The sheet-metal side table of a garden grill ends in bare edges, where people brush past. This part closes the right-hand end. Here y runs to the rear from the middle of the grill's cart, z up from the table's top.

- The table's end is flat, from y −283.5 to 234 and 90 mm deep. Its upper front corner is cut off between (−250.5, 0) and (−283.5, −22.5).
- Three 4.2 × 13 mm tapping screws come from inside the table, through 0.8 mm sheet, at y −170, 0 and 170, z −45.
- No screw may show from outside.
- It takes knocks from gates and hips, but the grill is not lifted here.
- It has sun, rain and frost all year, and no paint.
- 20,000 a year.

Sun without paint points to ASA, which keeps its colour and toughness outdoors. The trim is injection moulded as a shell, open towards the table, with the table's own outline, cut corner included.

It stands out 20.5 mm. That gives room for an 11 mm radius along the upper outer edge, where people brush past, and for screw bosses inside. The wall is 2.5 mm, and the sides have 1 degree of draft.

Three bosses, 18 mm long, rise from the outer wall to the table's end. Their holes taper from 3.4 to 3.0 mm, so the 4.2 mm screws cut their own thread over about 12 mm and never reach the outside. The boss walls are 2.5 to 2.9 mm, which makes each boss about twice as wide as its screw, so that it does not split. But only walls up to about 60% of the shell's, or 1.5 mm, keep sink marks away, so three marks are likely on the visible face. The mould needs a fine texture there to hide them, and the first mouldings must show whether it does. A 0.7 mm radius at each boss's root eases the corner.

CAD program (FreeCAD, mm):

```python
"""Right trim. The program's x is the brief's y, its y is the brief's z, and its z runs outwards from the table's end."""

import math

import FreeCAD as App
import Part
from FreeCAD import Vector

HALF_D = 234
NOSE = [(-250.5, 0), (-283.5, -22.5)]  # the table's cut corner
FRONT_Y = NOSE[1][0]
TRIM_W, TRIM_R, TRIM_WALL, TABLE_H = 20.5, 11, 2.5, 90
TRIM_SCREWS = (-170, 0, 170)
TRIM_SCREW_Z = -45
TAPER = 1


def trim_body(inset):
    height = TRIM_W - inset
    top_inset = inset + height * math.tan(math.radians(TAPER))
    body = Part.makeWedge(
        FRONT_Y + inset, 0, inset, top_inset, FRONT_Y + top_inset,
        HALF_D - inset, height, TABLE_H - inset, TABLE_H - top_inset, HALF_D - top_inset,
    ).rotated(Vector(0, 0, 0), Vector(1, 0, 0), 90)

    (x1, y1), (x2, y2) = NOSE
    nose_angle = math.degrees(math.atan2(y1 - y2, x1 - x2))
    corner = Part.makeBox(80, 40, 60, Vector(-60, 0, -20))
    corner = corner.rotated(Vector(0, 0, 0), Vector(1, 0, 0), TAPER)
    corner = corner.translated(Vector(0, -inset, 0))
    corner = corner.rotated(Vector(0, 0, 0), Vector(0, 0, 1), nose_angle)
    corner = corner.translated(Vector(x1, y1, 0))
    body = body.cut(corner).Solids[0]

    top_edges = [e for e in body.Edges if e.BoundBox.ZMin > height - 0.01]
    body = body.makeFillet(TRIM_R - inset, [max(top_edges, key=lambda e: e.CenterOfMass.y)])
    if inset:
        # The long edges of the large fillet are smooth and stay as they are
        sharp_edges = [
            e
            for e in body.Edges
            if e.BoundBox.ZMax > 1
            and not (e.BoundBox.YLength < 0.01 and e.CenterOfMass.y > -TABLE_H / 2)
        ]
        body = body.makeFillet(0.8, sharp_edges)
    return body


def screw_cones(bottom_radius, top_radius):
    return [
        Part.makeCone(bottom_radius, top_radius, TRIM_W - TRIM_WALL, Vector(y, TRIM_SCREW_Z, 0))
        for y in TRIM_SCREWS
    ]


def make_right_trim():
    trim = trim_body(0).cut(trim_body(TRIM_WALL))
    # screw bosses
    trim = trim.fuse(screw_cones(4.2, 4.4)).removeSplitter()
    # The edges where bosses stand on the flat inner face
    boss_edges = [
        e
        for e in trim.Edges
        if e.isClosed() and abs(e.CenterOfMass.z - (TRIM_W - TRIM_WALL)) < 0.01
    ]
    trim = trim.makeFillet(0.7, boss_edges)
    return trim.cut(screw_cones(1.7, 1.5))


result = make_right_trim()
Part.show(result)
```
